This part closes a short end of a fan box that lies on a filter panel in a cleanroom ceiling. Heights count from the box's bottom face, depths from its end.

- Shell: 1 mm sheet, 573 mm wide inside, underside of its top at 229 mm. Its bottom flanges stop 25.3 mm from the end; your part completes that seat, level with them.
- Filter frame: 20 mm wide under a soft gasket, its outer edge 2.5 mm inside the box's end, with 2.5 mm of play either way.
- Handle on the shell's top: two M6 screws 90 mm apart, 12.5 mm deep, pulling up with 250 N in all.
- Locating strip: 150 mm long, flat against the outside, centred, from 29 mm downward.

Inside pressure reaches 300 Pa. Air reaches 40 °C and 80% humidity; nothing may shed. We need 6,000 a year, without press tools.

The panel must close the end, finish the gasket seat and take the handle's pull. Galvanised steel DX51D of 1 mm, laser cut and folded, needs no press tool. It stands damp air without paint that could flake.

All four edges fold inward by 25 mm. At the bottom this covers the frame even at the far end of its play: 2.5 + 2.5 + 20 = 25 mm. The top flange lies under the shell's top and takes two M6 clinch nuts from below. Each screw's 250/2 = 125 N then draws its nut against the sheet, and the upright web is only 12.5 mm away.

A width of 572.6 mm leaves 0.2 mm a side in the shell. The flanges stop 2.5 mm short at the corners, where folds would otherwise collide; sealant closes these openings. Holes of 3.4 mm take blind rivets: four down each side, four along the top and two for the strip.

CAD program (build123d, mm):

```python
"""End panel."""

from build123d import *

T = 1
RELIEF = 2.5
FIT = 0.2  # play a side where folded sheets nest
RIVET_HOLE = 3.4
CLINCH = {4: (5.4, 7.9, 2), 6: (8.7, 11, 4)}  # self-clinching nuts: shank, body, height
L, W, H = 1175, 575, 230
FLANGE = 25  # seats on the 5 mm gasket that a HEPA panel 1170 x 570 x 70 carries on its frame
SEAM_IN = 10
SEAM_Z = (10, 80, 150, 220)
SEAM_Y = (-255, -150, 150, 255)
STRIP_Z = 17
END_STRIP_Y = (-50, 50)
HANDLE_X, HANDLE_PITCH = 575, 90
PLATE_W = W - 2 * (T + FIT)


def folded(plane, corners, width, middle=0, t=T, radius=None):
    """A bent strip of sheet, from its outside corners in the plane, counter-clockwise."""
    with BuildPart() as strip:
        with BuildSketch(plane.offset(middle)):
            add(bent_section(corners, t, radius or t))
        extrude(amount=width / 2, both=True)
    return strip.part


def bent_section(corners, t, radius):
    with BuildSketch() as section:
        with BuildLine():
            Polyline(*corners)
            offset(amount=t, side=Side.LEFT, kind=Kind.INTERSECTION)
        make_face()
        for corner in corners[1:-1]:
            fillet(section.vertices().sort_by_distance(corner)[1], radius)
            fillet(section.vertices().sort_by_distance(corner)[0], radius + t)
    return section.sketch


def pan(length, width, depth, t=T):
    """A sheet with its outer face on z = 0 and four flanges folded down."""
    with BuildPart() as sheet:
        for plane, a, b in ((Plane.XZ, length, width), (Plane.YZ, width, length)):
            add(folded(plane, [(a / 2, -depth), (a / 2, 0), (-a / 2, 0), (-a / 2, -depth)], b - 2 * RELIEF * t, t=t))
    return sheet.part


def pierce(plane, places, d):
    """Round holes through all, square to the plane, in the piece being built."""
    with BuildSketch(plane) as holes:
        with Locations(*places):
            Circle(d / 2)
    extrude(holes.sketch, amount=L, both=True, mode=Mode.SUBTRACT)


w, h = PLATE_W, H - T
with BuildPart() as panel:
    with Locations(Pos(0, 0, h / 2) * Rot(0, -90, 0)):
        add(pan(h, w, FLANGE))
    pierce(Plane.XZ, [(SEAM_IN, z) for z in SEAM_Z], RIVET_HOLE)
    pierce(Plane.YZ, [(y, STRIP_Z) for y in END_STRIP_Y], RIVET_HOLE)
    with Locations(*[(SEAM_IN, y, h) for y in SEAM_Y]):
        Hole(RIVET_HOLE / 2, T)
    with Locations((L / 2 - HANDLE_X, 0, h)), GridLocations(0, HANDLE_PITCH, 1, 2):
        Hole(CLINCH[6][0] / 2, T)

result = panel.part
```
